Inside a crawler's track, a rocking beam shares load between two rollers. It may tilt only 6 degrees each way, and this piece ends the tilt.

- It spans two frame side plates, each 12.7 mm thick, with inner faces 304 mm apart. Nothing may stand out beyond their outer faces.
- Its centre line is parallel to the beam's pivot and 85 mm above it.
- The beam has two plates, 9.5 mm thick and centred 12.2 mm inside the side plates. Each has an open fork that closes on this piece at the end of the tilt.
- The forks and the holes in the side plates will be cut to suit the section you choose.
- Worst load: 16.4 kN from each fork, across the piece.
- Seawater, stones, paint finish.
- Sixteen a year.

A round section suits this job: the forks meet it the same way at either tilt, and it needs no setting when it is welded in. So I use S355 round bar, sawn to length and otherwise left as it is.

The forks press close to the supports, which keeps bending small. On 25.4 mm bar, 16.4 kN at 12.2 mm gives 200 N m, or about 124 MPa, with 32 MPa of shear. That is well inside the steel's yield, even for a hard knock.

The length is 304 + 2 x 12.7 = 329.4 mm. The ends finish flush with the outer faces of the side plates. A weld there would stand out, so the bar is welded all round at the inner faces instead, before the beam goes in. The beam plates are 12.2 - 9.5 / 2 = 7.5 mm away, so a 4 mm fillet clears them. The bar also ties the two side plates together.

The model, in CadQuery:

```python
"""Beam stop. The origin is the middle of the bar, not the beam's pivot, and z runs along the bar."""

import cadquery as cq

PLATE_13 = 12.7
LONG_BARREL = 289
BUSH_LIP = 7
END_PLAY = 1
LONG_AXLE = LONG_BARREL + 2 * BUSH_LIP + END_PLAY
BAR_D = 25.4

d = BAR_D
length = LONG_AXLE + 2 * PLATE_13

result = cq.Workplane("XY").circle(d / 2).extrude(length / 2, both=True)
```
